With power off, a sprung pin locks each wrist joint of a robot. A fitter who has taken off the cap and holds the arm must be able to draw that pin out with a finger. The pin lies under a circuit board, out of reach.

- Pin: its tail ends in an M2 thread, 1.2 mm long, and slides 2.5 mm along its own axis. Its spring pushes with 0.25 N at most.
- Board: from 10.7 to 12.3 mm above the pin's axis. A notch in its edge, 6.8 mm wide, is open over the whole stroke.
- The closed cap's roof is 21.7 mm above the pin's axis.
- The pin is free to turn, but the piece must stay upright and never jam it.
- 1,500 a year.

The force is a quarter of a newton, so reach and guidance decide the shape, not strength. A flat strip does it: stainless 304, 1.2 mm thick, laser cut, tapped and tumbled. It needs no bend and no coating that could flake into the brake.

The strip is 6 mm wide and rises 20.3 mm above the pin's axis. That puts 8 mm above the board for a fingertip and leaves 1.4 mm under the closed cap. All corners are rounded to 2 mm for the finger's sake.

The M2 thread goes through the strip, 3 mm above its lower end, and takes the whole 1.2 mm of the tail's thread. Three turns are few, but enough for this pull. They go together with thread locker: the notch holds only the strip, and a pin that is free to turn could otherwise work its way out of it.

The board's notch keeps the strip upright. With 0.4 mm of play on each side it stops the pin from turning far, yet cannot pinch it.

CAD program (build123d, mm):

```python
"""Small release tab, lying flat: y is up, and z is the pin's axis."""

import math
from dataclasses import dataclass, replace
from build123d import *

WRIST_OFFSET = 102.5  # forearm to J5, and J4 to J6
COUPLING_PLAY = 0.12  # off the spigots that enter a milled recess
CLAMP_GAP = 0.15  # beside a clamped bearing ring, whose width may be 0.1 under
BREAK = 0.3
DRILL_POINT = 140
PITCH = {2: 0.4, 2.5: 0.45, 3: 0.5, 4: 0.7, 5: 0.8, 6: 1}
CLEARANCE = {2: 2.4, 2.5: 2.9, 3: 3.4, 4: 4.5, 5: 5.5, 6: 6.6, 8: 9}
COUNTERBORE = {2.5: 5, 3: 6, 4: 8, 5: 10}
SUNK_HEAD, SUNK = 2.24, 0.1  # ISO 10642: the head in diameters; how far it lies under the face


def evenly(count, first=0):
    return tuple(first + 360 * k / count for k in range(count))


def polar(radius, angle, z=0):
    return Vector(radius * math.cos(math.radians(angle)), radius * math.sin(math.radians(angle)), z)


def slope(angle):
    return math.tan(math.radians(angle))


@dataclass(frozen=True)
class Holes:
    """Like holes along z. Their mouths lie at z, on a face that looks up (1) or down (-1)."""
    spots: tuple
    z: float
    up: int
    d: float
    depth: float
    kind: str = "drilled"  # or tapped, reamed
    through: bool = False
    counterbore: tuple = ()  # diameter, depth
    countersink: float = 0

    @property
    def mouths(self):
        return [Pos(p.X, p.Y, self.z) * Rot(0 if self.up > 0 else 180, 0, 0) for p in self.spots]

    @property
    def seats(self):
        """Where the screws' heads bear."""
        return [at * Pos(0, 0, -self.counterbore[1] if self.counterbore else 0) for at in self.mouths]

    @property
    def core(self):
        """Diameter and depth of the hole that is drilled first."""
        if self.kind == "tapped":
            return round(self.d - PITCH[self.d], 2), self.depth + 2 * PITCH[self.d]
        return (self.d - 0.2, self.depth + 1) if self.kind == "reamed" else (self.d, self.depth)


def circle(diameter, angles):
    return tuple(polar(diameter / 2, a) for a in angles)


def clear(spots, z, up, thread, depth, sunk=0):
    return Holes(spots, z, up, CLEARANCE[thread], depth, through=True, counterbore=(COUNTERBORE[thread], sunk) if sunk else ())


def tapped(spots, z, up, thread, depth, through=False):
    return Holes(spots, z, up, thread, depth, "tapped", through)


COUPLING_ANGLES = (30, 60, 90, 120, 150, 210, 240, 270, 300, 330)  # from the locating screw
HEEL_LAND, LIP_LAND = 3, 2  # on the two sides of the spanner gap, under the sealing band
HEEL_RIDGE = (0.7, 0.8)  # it ends the heel's land, and makes a groove of it: high, long
BOARD_THICKNESS = 1.6
SOLENOID_ANGLE = 90
READER_ANGLE = 270
MAGNET_OVERHANG = 2
READ_GAP, READER_ARM, CODE_DISC, CODE_SCREW = 0.3, 1.8, 1.2, (2, 3)
CLUTCH_SHEET, LINING, LINING_GLUE = 0.9, 0.5, 0.05  # the first as ground
GUIDE_POCKET = 1
TAB_REACH = 8


@dataclass(frozen=True)
class Wave:
    """A wave spring of nested turns, which pushes with these newtons at its fitted height."""
    height: float
    free: float
    thick: float
    waves: int
    newtons: int


class Module:
    """What follows from a module's sizes: the heights of its stack, from the output face up, and its holes."""

    def __init__(s):
        s.rim = s.offset + s.edge - s.seam  # x of the branch's end
        s.seat = s.rim - s.recess  # x of its ribbed face
        s.face = s.seat - s.offset
        s.disc = s.recess + LIP_LAND
        s.retainer_z = s.edge - HEEL_LAND
        s.roller_z = s.retainer_z + s.retainer
        s.hub_z = s.roller_z + s.pilot
        s.flange_top = s.hub_z - CLAMP_GAP
        s.cup_z = s.roller_z + s.roller[2] + s.hub_collar
        s.spline_z = s.cup_z + s.cup_length
        s.web_z = s.spline_z + s.spline_width
        s.shaft_z = s.web_z - BREAK
        s.front_z = s.web_z + s.lip
        s.web_top = s.front_z + s.front_bearing[2]
        s.stack_z = s.web_top + 1 + s.end_winding
        s.winding_top = s.stack_z + s.stack + s.end_winding
        s.plate_z = s.stack_z + s.stack + MAGNET_OVERHANG + 0.5
        s.plate_top = s.plate_z + s.plate_thickness
        s.floor = s.plate_z + 1.5
        s.brake_z = s.plate_top + 0.5
        s.slip_z = s.brake_z + s.brake_flange
        s.washer_z = s.slip_z + s.shim + s.slip.height
        s.lining_z = s.washer_z + CLUTCH_SHEET
        s.star_z = s.lining_z + LINING + LINING_GLUE
        s.clamp_z = s.star_z + s.sheet + LINING_GLUE + LINING
        s.code_z = s.clamp_z + CLUTCH_SHEET
        s.code_top = s.code_z + s.code_ring
        s.shaft_top = s.code_top - 0.5
        s.disc_z = s.code_top + READER_ARM + 2 * READ_GAP
        s.board_z = s.plate_top + s.spacer
        s.board_top = s.board_z + BOARD_THICKNESS
        s.post_top = s.plate_top + s.post
        s.tube_seat = s.face + s.tube_recess
        s.tube_ends = (s.face + 1.5, s.disc_z + CODE_DISC)
        s.land = s.ring + 0.1
        s.ridge = s.spigot - COUPLING_PLAY + 2 * HEEL_RIDGE[0]
        s.room = s.barrel - 2 * s.wall
        s.winding = (s.stator_bore + 2.6, s.stator - 2 * s.stator_rim)
        s.lead_radius = sum(s.winding) / 4
        s.pin_z = s.star_z + s.sheet / 2
        s.pin_tip = s.star / 2 + 0.5
        s.guide_x = s.pin_tip + s.guide[0] / 2
        s.guide_z = s.plate_top - GUIDE_POCKET
        s.solenoid_x = s.pin_tip + s.guide[0]
        s.spring_x = s.solenoid_x + s.solenoid[0] - 1 - s.spring
        s.tab_x = s.solenoid_x + s.solenoid[0] + s.stroke + 0.2
        s.rod = s.brake_thread + 1
        s.set_screw_z = (s.slip_z + s.clamp_z) / 2
        s.flat = s.rear_bearing[0] / 2 - 0.5
        s.hub_flat = s.brake_spigot / 2 - 0.8
        s.code_hub = s.tube_bearing[0] + 2 * CODE_SCREW[1]
        s.code_screw_z = (s.code_top + s.disc_z) / 2

        s.coupling_taps = tapped(circle(s.coupling_circle, COUPLING_ANGLES), 0, 1, s.thread, s.coupling_screw - s.disc + 1.5)
        s.retainer_holes = clear(circle(s.retainer_circle, evenly(s.retainer_screws, 180 / s.retainer_screws)), s.retainer_z, -1, s.retainer_thread, s.retainer, s.retainer_thread + 0.3)
        s.retainer_taps = tapped(s.retainer_holes.spots, s.roller_z + CLAMP_GAP, -1, s.retainer_thread, 7)
        s.flange_holes = clear(circle(s.flange_circle, evenly(8, 22.5)), s.face, -1, s.hub_thread, s.flange_top - s.face, s.hub_z - s.face + s.hub_grip - s.flange_screw)
        s.flange_taps = tapped(s.flange_holes.spots, s.hub_z, -1, s.hub_thread, s.hub_grip + 1.6 * PITCH[s.hub_thread])
        s.flange_dowel = Holes(circle(s.flange_circle, (180,)), s.flange_top, 1, s.dowel[0], s.dowel[1] / 2 + 0.5, "reamed")
        s.hub_dowel = replace(s.flange_dowel, z=s.hub_z, up=-1, depth=s.dowel[1] / 2)
        s.cup_holes = clear(circle(s.cup_circle, evenly(s.cup_screws)), s.cup_z + s.boss[2] + s.sheet, 1, s.cup_thread, s.boss[2] + s.sheet)
        s.cup_taps = tapped(s.cup_holes.spots, s.cup_z, 1, s.cup_thread, s.hub_grip + 1.6 * PITCH[s.cup_thread])
        s.spline_holes = clear(circle(s.spline_circle, evenly(s.spline_screws)), s.spline_z, -1, s.thread, s.spline_width)
        s.spline_taps = tapped(s.spline_holes.spots, s.web_z, -1, s.thread, s.web_top - s.web_z, True)
        s.cam_holes = clear(circle(s.cam_circle, evenly(4, 45)), s.spline_z, -1, s.cam_thread, s.shaft_z - s.spline_z)
        s.cam_taps = tapped(s.cam_holes.spots, s.shaft_z, -1, s.cam_thread, 2.2 * s.cam_thread)
        s.tube_holes = clear(circle(s.tube_circle, evenly(4)), s.tube_seat - s.tube_flange[1], -1, s.brake_thread, s.tube_flange[1])
        s.tube_taps = tapped(s.tube_holes.spots, s.tube_seat, -1, s.brake_thread, 2.5 * s.brake_thread)
        s.plate_holes = clear(circle(s.plate_circle, (25, 120, 240, 335)), s.plate_top, 1, s.thread, s.plate_thickness, s.thread + 0.5)
        s.plate_taps = tapped(s.plate_holes.spots, s.plate_z, 1, s.thread, 2 * s.thread + 0.5)
        s.post_taps = tapped(circle(s.post_circle, s.post_angles), s.plate_top, 1, 3, s.plate_thickness, True)
        s.spacer_taps = tapped(circle(s.spacer_circle, s.spacer_angles), s.plate_top, 1, s.spacer_thread, s.plate_thickness, True)
        s.clamp_holes = clear(circle(s.brake_circle, evenly(3, 60)), s.code_z, 1, s.brake_thread, CLUTCH_SHEET)
        s.code_holes = replace(s.clamp_holes, z=s.code_top, depth=s.code_ring, countersink=SUNK_HEAD * s.brake_thread + 2 * SUNK)
        s.clamp_taps = tapped(s.clamp_holes.spots, s.clamp_z, 1, s.brake_thread, s.clamp_z - s.brake_z, True)
        ears = lambda x, y: clear((Vector(x, y, 0), Vector(x, -y, 0)), s.plate_top + 1.5, 1, s.brake_thread, 1.5)
        under = lambda holes, angle: tapped(tuple(p.rotate(Axis.Z, angle) for p in holes.spots), s.plate_top, 1, s.brake_thread, s.plate_thickness, True)
        s.solenoid_holes = ears(s.plate_circle / 2 - 1, s.solenoid[1] / 2 + s.brake_thread + 0.5)
        s.solenoid_taps = under(s.solenoid_holes, SOLENOID_ANGLE)
        guide_y = (s.guide[1] - s.guide[0]) / 2
        s.guide_holes = clear((Vector(s.guide_x, guide_y, 0), Vector(s.guide_x, -guide_y, 0)), s.guide_z + s.guide[2], 1, s.brake_thread, s.guide[2])
        s.guide_taps = replace(under(s.guide_holes, SOLENOID_ANGLE), z=s.guide_z, depth=s.plate_thickness - GUIDE_POCKET)
        s.reader_holes = ears(s.plate_circle / 2 - 1, s.reader[1] / 2 + s.brake_thread + 0.5)
        s.reader_taps = under(s.reader_holes, READER_ANGLE)


class Small(Module):
    name = "Small"
    barrel, neck, blend, wall = 78, 76, 4, 3
    offset, edge, seam, ring = WRIST_OFFSET, -44.5, 8, 4.4
    rim_z = 32.5
    arch_top, arch_radius = -25, 56
    top, crown, cap_round, cap_wall, bead = 59, (68, 1.5), 2, 2, (1.4, 4)
    facet, facet_angles, grooves = 25, (90, 270), 0
    post_circle, post_angles, post = 61, evenly(3, 60), 25
    spigot, recess, coupling_circle, thread, coupling_screw, keyhole = 72, 5, 63, 3, 12, 7.3
    pocket_rings, pocket_depth, wire_pocket, channel = ((14, 24), (27, 34)), 18, (22, 29.5), (16, 28)
    retainer, retainer_circle, retainer_screws, retainer_thread, retainer_screw = 4.5, 65.4, 8, 2.5, 8
    roller_shoulder, backing = 51.5, 0
    roller, roller_circle, output_seal, tube_seal = (35, 60, 10), 46.8, (40, 50, 4), (9, 13, 3)
    pilot, hub_collar, hub_thread, hub_grip, flange_circle, flange_screw, dowel = 2, 1.5, 3, 5.5, 28.6, 16, (3, 8)
    spline, spline_width, spline_circle, spline_screws, pitch_circle = 50, 6, 44, 8, 35.6
    cup_length, boss, cup_circle, cup_screws, cup_thread, cup_screw, spline_screw = 18.5, (11, 23, 3), 17, 6, 4, 10, 12
    cam_circle, cam_thread, cam_screw = 19, 2.5, 10
    lip, front_bearing, rear_bearing, tube_bearing, shaft_bore = 2, (25, 32, 4), (15, 24, 5), (8, 12, 3.5), 10
    preload, slip, shim = Wave(0.8, 1.4, 0.5, 4, 60), Wave(1.3, 3.8, 0.4, 3, 21), 0.3
    stator, stack, stator_bore, stator_rim, end_winding, rotor_bore = 50, 14, 35, 1.6, 4, 26
    plate, plate_thickness, plate_circle = 68, 7, 59
    brake, brake_flange, brake_spigot, brake_circle, brake_thread, set_screw, star, sheet = 28, 1, 23.8, 20, 2, (2.5, 4), 33, 1.5
    solenoid, pin, stroke, spring, reader, code_ring = (10, 10, 10), 3, 2.5, 2.5, (8, 10), 2
    spring_push = (0.07, 0.25)
    guide, guide_screw, tab = (4, 13, 9), 12, (1.2, 6)
    tube, tube_flange, tube_circle, tube_recess, bush = (6.5, 9), (20.5, 2), 15.6, 7, (6.2, 11.4, 4)
    board, spacer, spacer_thread, spacer_circle, spacer_angles = 69, 16, 2.5, 60, (42, 198, 318)
    rated, lasting, peak, speed = 10, 14, 34, 180
    motor_amps, motor_wire = 4.4, "AWG20 PTFE"
    fuse, bus_wire, bundle = 5, "AWG20 PTFE flex", 2.7


SMALL = Small()


def section(*corners):
    """Half the section of a round piece. A corner is (diameter, z), (diameter, z, chamfer) or (diameter, z, -radius)."""
    with BuildSketch(Plane.XZ) as half:
        with BuildLine():
            Polyline(*[(c[0] / 2, c[1]) for c in corners], close=True)
        make_face()
        for d, z, size in (c for c in corners if len(c) == 3):
            corner = half.vertices().sort_by_distance((d / 2, z, 0))[0]
            chamfer(corner, size) if size > 0 else fillet(corner, -size)
    return half.sketch


def drill(*patterns, on=Location()):
    """Cuts patterns of holes into the piece that is being built."""
    for holes in patterns:
        core, reach = holes.core
        if holes.counterbore:
            mouth = [(holes.counterbore[0], 0), (holes.counterbore[0], -holes.counterbore[1]), (holes.d, -holes.counterbore[1])]
        elif holes.countersink:
            mouth = [(holes.countersink, 0), (holes.d, (holes.d - holes.countersink) / 2)]
        else:
            mouth = [(holes.d, 0)]
        if holes.through:
            end = [(0, -holes.depth)]
        else:
            end = [(core, -holes.depth), (core, -reach)] * (core < holes.d) + [(0, -reach - core / 2 / slope(DRILL_POINT / 2))]
        hole = Solid.revolve(section((0, 0), *mouth, (holes.d, -holes.depth), *end).face(), 360, Axis.Z)
        add([hole.moved(on * at) for at in holes.mouths], mode=Mode.SUBTRACT)


CENTRE = (Vector(0, 0, 0),)


def tab_tap(s):
    return tapped(CENTRE, s.tab[0], 1, s.brake_thread, s.tab[0], True)


def tab_blank(s):
    (thick, width), height = s.tab, s.board_top + TAB_REACH - s.pin_z
    with BuildPart() as part:
        with BuildSketch():
            with Locations((0, -width / 2)):
                RectangleRounded(width, height + width / 2, 2, align=(Align.CENTER, Align.MIN))
        extrude(amount=thick)
    return part.part


s = SMALL

with BuildPart() as part:
    add(tab_blank(s))
    drill(tab_tap(s))

result = part.part
```
